- Carries a 10 mm cable bundle through a robot joint, and takes the output's angle to a sensor at the rear.
- Datum: floor of the output flange's recess, z = 0, rearward positive. The recess is 28.5 mm across and 4 deep. Behind it a 16.5 mm bore runs to z = 5 and needs sealing against grease with a 15 × 1 O-ring.
- M2 threads in the floor at radius 10.5, at 0, 72, 180 and 252 degrees.
- A 15 mm lip seal spins on the tube from z = 6 to 9, at up to 5,000 rpm.
- A shaft with a 15.5 mm bore spins round it from z = 9.3 to 51.3 and must not touch.
- An encoder hub seats at z = 52.8: 15.02 mm pilot ahead, M14 × 0.5 thread behind, ending at z = 56.6.
- The cover's hole is 14 mm; end before z = 67.
- A 10 N side pull at the rear may move the hub by 0.01 mm.
- Yearly need: 1,500.

The tube can be held only at its front, so stiffness decides it. With 14.98 mm outside and 11.5 mm inside, 10 N at the end of 60 free millimetres gives 10 × 60³ / (3 × 71,000 × 1,610) = 0.006 mm. It clears the spinning shaft by 0.26 mm all round.

I use 7075 bar, hard anodised because the lip seal runs on it. The bar is drilled while it is still thick, then turned on a tailstock.

The front disc is 3 mm thick and centres in the recess with 0.02 mm of play. Counterbores 2.1 mm deep sink the M2 heads and leave 0.9 mm under them. The neck's groove has a 15 mm floor, which squeezes the 1 mm cord to 0.75 mm. Behind the hub's seat come a relief groove, the fine thread and a 13.2 mm tail, which clears the cover by 0.4 mm.

The part in build123d (millimetres):

```python
"""Cable tube."""

import math
from build123d import *

EDGE, LEAD_IN, BEVEL = 0.2, 0.3, 0.5
SLIP = 0.02
CLEARANCE = {2: 2.2, 2.5: 2.7, 3: 3.2}  # ISO 273, fine
THREAD_RELIEF_W = 1
THREAD_RELIEF = 0.8
GLAND_W = 1.5
TUBE_RING_D = 15
FLANGE_T = 6
OUTPUT_H = 7
RECESS_D = 28.5
RECESS_DEPTH = 4
CENTRE_SCREWS = [(10.5, 2, angle) for angle in (0, 72)]
OUTPUT_RIM_T = 3
OUTPUT_PILOT_DEPTH = 1
OUTER_RING_W = 9
BRIM_T = 2
TUBE_D = 15
FIN_PITCH = 2.5
HOUSING_L = 34
STEP_Z = 18.5
THREAD_L = 2.5
HUB_PILOT_L = 1
SHIELD_T = 0.5
POST_H = 15.5
CENTRE_PLATE_T, THROUGH_BORE, CENTRE_SINK_D, CENTRE_SINK = 3, 11.5, 4.5, 2.1
NECK_D, NECK_GLAND_Z, TUBE_THREAD_D, TUBE_SET_BACK = 16.4, 1.7, 14, 0.5
RING_T = 1.1
SENSOR_H = 0.9
SENSOR_GAP = 0.4
OUTPUT_HUB_T = 2.8
DECK_Z = 10.5
TUBE_AT = RECESS_DEPTH - OUTPUT_H
BRIM_AT = FLANGE_T + OUTER_RING_W
PLATE_AT = BRIM_AT + BRIM_T
HOUSING_AT = PLATE_AT + FIN_PITCH
SHIELD_AT = HOUSING_AT + STEP_Z
CARRIER_AT = SHIELD_AT + SHIELD_T
ENCODER_BOARD_AT = CARRIER_AT + POST_H
RINGS_AT = ENCODER_BOARD_AT - SENSOR_H - SENSOR_GAP - RING_T
OUTPUT_HUB_AT = RINGS_AT - OUTPUT_HUB_T
COVER_AT = HOUSING_AT + HOUSING_L
OUTPUT_WEB_Z = OUTPUT_RIM_T - OUTPUT_PILOT_DEPTH
NECK_L = OUTPUT_WEB_Z - TUBE_AT
TUBE_SHOULDER_Z = OUTPUT_HUB_AT + HUB_PILOT_L - TUBE_AT
TUBE_THREAD_Z = TUBE_SHOULDER_Z + THREAD_RELIEF_W
TUBE_END_Z = COVER_AT + DECK_Z - TUBE_SET_BACK - TUBE_AT
TUBE_TAIL_D = TUBE_THREAD_D - THREAD_RELIEF
TUBE_OUTSIDE = [
    (RECESS_D - SLIP, -CENTRE_PLATE_T, LEAD_IN), (RECESS_D - SLIP, 0, LEAD_IN),
    (NECK_D, 0), (NECK_D, NECK_L, EDGE),
    (TUBE_D - SLIP, NECK_L), (TUBE_D - SLIP, TUBE_SHOULDER_Z, EDGE),
    (TUBE_THREAD_D, TUBE_SHOULDER_Z), (TUBE_THREAD_D, TUBE_THREAD_Z + THREAD_L - THREAD_RELIEF / 2),
    (TUBE_TAIL_D, TUBE_THREAD_Z + THREAD_L), (TUBE_TAIL_D, TUBE_END_Z, EDGE)]
TUBE_INSIDE = [(THROUGH_BORE, -CENTRE_PLATE_T, BEVEL), (THROUGH_BORE, TUBE_END_Z, LEAD_IN)]


def chamfered(profile):
    """The corners (diameter, z) of a closed profile, with its chamfers cut."""
    corners = []
    for k, (d, z, *size) in enumerate(profile):
        if not size:
            corners.append((d, z))
            continue
        for other in (profile[k - 1], profile[(k + 1) % len(profile)]):
            share = size[0] / math.hypot((other[0] - d) / 2, other[1] - z)
            corners.append((d + (other[0] - d) * share, z + (other[1] - z) * share))
    return corners


def half_section(outside, inside):
    """The sketch that a turned piece is revolved from."""
    with BuildSketch(Plane.XZ) as section:
        Polygon(*[(d / 2, z) for d, z in chamfered(outside + inside[::-1])], align=None)
    return section.sketch


def annulus(d, bore, z=0):
    with BuildSketch(Plane.XY.offset(z)) as ring:
        Circle(d / 2)
        Circle(bore / 2, mode=Mode.SUBTRACT)
    return ring.sketch


def drill(circle, d, z=0, depth=None):
    with Locations((0, 0, z)), PolarLocations(*circle):
        Hole(d / 2, depth)


with BuildPart() as tube:
    revolve(half_section(TUBE_OUTSIDE, TUBE_INSIDE), Axis.Z)
    extrude(annulus(RECESS_D, TUBE_RING_D, NECK_GLAND_Z), GLAND_W, mode=Mode.SUBTRACT)
    extrude(annulus(RECESS_D, TUBE_TAIL_D, TUBE_SHOULDER_Z), THREAD_RELIEF_W, mode=Mode.SUBTRACT)
    for pair in CENTRE_SCREWS:
        drill(pair, CLEARANCE[2])
        drill(pair, CENTRE_SINK_D, -CENTRE_PLATE_T, CENTRE_SINK)

result = tube.part
```
